Two legs of an unpowered walking machine swing as one because both are fixed to the same hip shaft; this piece joins one leg to that shaft. Measured from the shaft axis with the leg pointing down, the seat is 16.99 mm in diameter and carries a 5 × 5 × 25 mm parallel key on the leg side, its outer face 10.5 mm from the axis. A shaft shoulder and a spacer, both about 20 mm across, bear on the piece's two sides, 30 mm apart. The leg is a square tube, 30 mm outside and 24 mm inside, starting 21 mm below the axis, with 5.5 mm holes in both sides at 29 mm and in the rear at 43 mm. A shock of up to 22.5 N m passes at every step, each opposite to the last, so no play is allowed, yet the leg must come off again. Four are needed a year, for dry indoor use.

A key alone would rattle under shocks that reverse at every step, so the key only sets the angle and a clamp takes out the play. The 17.02 mm bore is slit 1.2 mm wide at the rear, and two M5 screws, 13.5 mm behind the axis, close it. The 21 mm boss radius leaves 12.5 mm behind the bore for them.

If the key had to carry everything, 22.5 N m at 8.5 mm radius is 2.65 kN on about 2 × 20 mm, or 66 MPa, which 6061-T6 bears. The keyway is 10.8 mm deep from the axis, 0.3 mm clear of the key.

Below, a 23.75 mm square spigot, 40 mm long, enters the tube with 0.25 mm of play. M5 threads take screws from both sides, and a third from the rear draws the spigot against the tube wall so that it can't rock. It is milled from bar, since four a year justify no tooling; the keyway is broached.

CAD program (build123d, mm):

```python
"""Inner hip boss."""

from math import sqrt
from build123d import *

PITCH = {3: 0.5, 4: 0.7, 5: 0.8, 6: 1}
TAP_DRILL = {3: 2.5, 4: 3.3, 5: 4.2, 6: 5}
CLEAR = {3: 3.4, 4: 4.5, 5: 5.5, 6: 6.6}
LEAD = 0.4
SLIP = 0.02
SLIT = 1.2  # of the clamped hip bosses
HIP_BEARING = (17, 26, 5, 19.9)
TUBE = 30
THIGH_WALL = 3
SPIGOT_PLAY, SPIGOT_R, SPIGOT_LEAD = 0.25, 2, 1  # room for the scatter of extruded tube
SPIGOT = TUBE - 2 * THIGH_WALL - SPIGOT_PLAY
BOSS_R, NECK_R = 21, 10
INNER_BOSS_W, INNER_BOSS_END = 30, 21
INNER_SPIGOT = 40
HIP_SCREW_Z, HIP_SCREW = -29, 5
REAR_SCREW_Z, REAR_THREAD = -43, 11  # draws the inner spigot against its tube, so that it can't rock
CLAMP_X, CLAMP_Y, CLAMP_SEAT, CLAMP_HEAD, CLAMP_THREAD = 7.5, 13.5, 4.5, 9, 9  # the clamp takes the play out of the key
KEY_W = 5
KEY_HUB = 2.3


def round_at(sketch, point, r):
    fillet(sketch.vertices().sort_by_distance((*point[:2], 0))[0], r)


def outline(*corners):
    """A closed sketch through corners (u, v) or (u, v, radius)."""
    with BuildSketch() as s:
        Polygon(*[c[:2] for c in corners], align=None)
        for c in corners:
            if len(c) > 2:
                round_at(s, c, c[2])
    return s.sketch


def cut(at, along, *profile):
    """Takes a round hollow (r, depth) out of the part in hand."""
    section = Plane(at, z_dir=along) * (Plane.XZ * outline((0, profile[0][1]), *profile, *[(0, profile[-1][1])] * (profile[-1][0] > 0)))
    revolve(section, Axis(at, along), mode=Mode.SUBTRACT)


def hole(at, along, d, depth, lead=0):
    cut(at, along, *([(d / 2 + lead, 0), (d / 2, lead)] if lead else [(d / 2, 0)]), (d / 2, depth))


def drill_depth(m, depth):
    """Depth of the tap drill's full diameter under a blind thread."""
    return depth + 2.5 * PITCH[m]


def blind(at, along, d, depth, drill, deep):
    """A reamed or tapped hole, with the drill's run-out and point."""
    cut(at, along, (d / 2, 0), (d / 2, depth), (drill / 2, depth), (drill / 2, deep), (0, deep + 0.3 * drill))


def tapped(at, along, m, depth):
    blind(at, along, m, depth, TAP_DRILL[m], drill_depth(m, depth))


def spigot(y, z, length, wall=THIGH_WALL):
    """The square end that goes into a leg tube; a negative length points down."""
    with BuildPart() as p:
        with BuildSketch(Plane.XY.offset(z)):
            with Locations((0, y)):
                RectangleRounded(TUBE - 2 * wall - SPIGOT_PLAY, TUBE - 2 * wall - SPIGOT_PLAY, SPIGOT_R)
        extrude(amount=length)
        chamfer(p.edges().group_by(Axis.Z)[-1 if length > 0 else 0], SPIGOT_LEAD)
    return p.part


def boss_side(r, depth, end, neck):
    """A round boss on a neck that runs down to -end."""
    with BuildSketch() as s:
        Circle(r)
        Rectangle(depth, end, align=(Align.CENTER, Align.MAX))
        for side in (-1, 1):
            round_at(s, (side * depth / 2, -sqrt(r**2 - depth**2 / 4)), neck)
    return s.sketch


X, Y, Z = Vector(1, 0, 0), Vector(0, 1, 0), Vector(0, 0, 1)
SIDE_VIEW = Plane.YZ  # u = y, v = z
KEY_ROOF = HIP_BEARING[0] / 2 + KEY_HUB
CLAMPS = [Vector(side * CLAMP_X, CLAMP_Y, 0) for side in (-1, 1)]
REAR_SCREW = ((0, SPIGOT / 2, REAR_SCREW_Z), -Y, HIP_SCREW, REAR_THREAD)

with BuildPart() as p:
    extrude(SIDE_VIEW * boss_side(BOSS_R, TUBE, INNER_BOSS_END, NECK_R), INNER_BOSS_W / 2, both=True)
    add(spigot(0, -INNER_BOSS_END, -INNER_SPIGOT))
    for side in (-1, 1):
        hole((side * INNER_BOSS_W / 2, 0, 0), -side * X, HIP_BEARING[0] + SLIP, INNER_BOSS_W / 2, LEAD)
    Box(INNER_BOSS_W, KEY_W, KEY_ROOF, align=(Align.CENTER, Align.CENTER, Align.MAX), mode=Mode.SUBTRACT)
    hole((SPIGOT / 2, 0, HIP_SCREW_Z), -X, HIP_SCREW, SPIGOT)
    tapped(*REAR_SCREW)
    Box(2 * INNER_BOSS_W, 2 * BOSS_R, SLIT, align=(Align.CENTER, Align.MIN, Align.CENTER), mode=Mode.SUBTRACT)  # at the rear
    for at in CLAMPS:
        hole(at + Z * CLAMP_SEAT, Z, CLAMP_HEAD, BOSS_R)
        hole(at, Z, CLEAR[HIP_SCREW], CLAMP_SEAT)
        tapped(at, -Z, HIP_SCREW, CLAMP_THREAD)

result = p.part
```
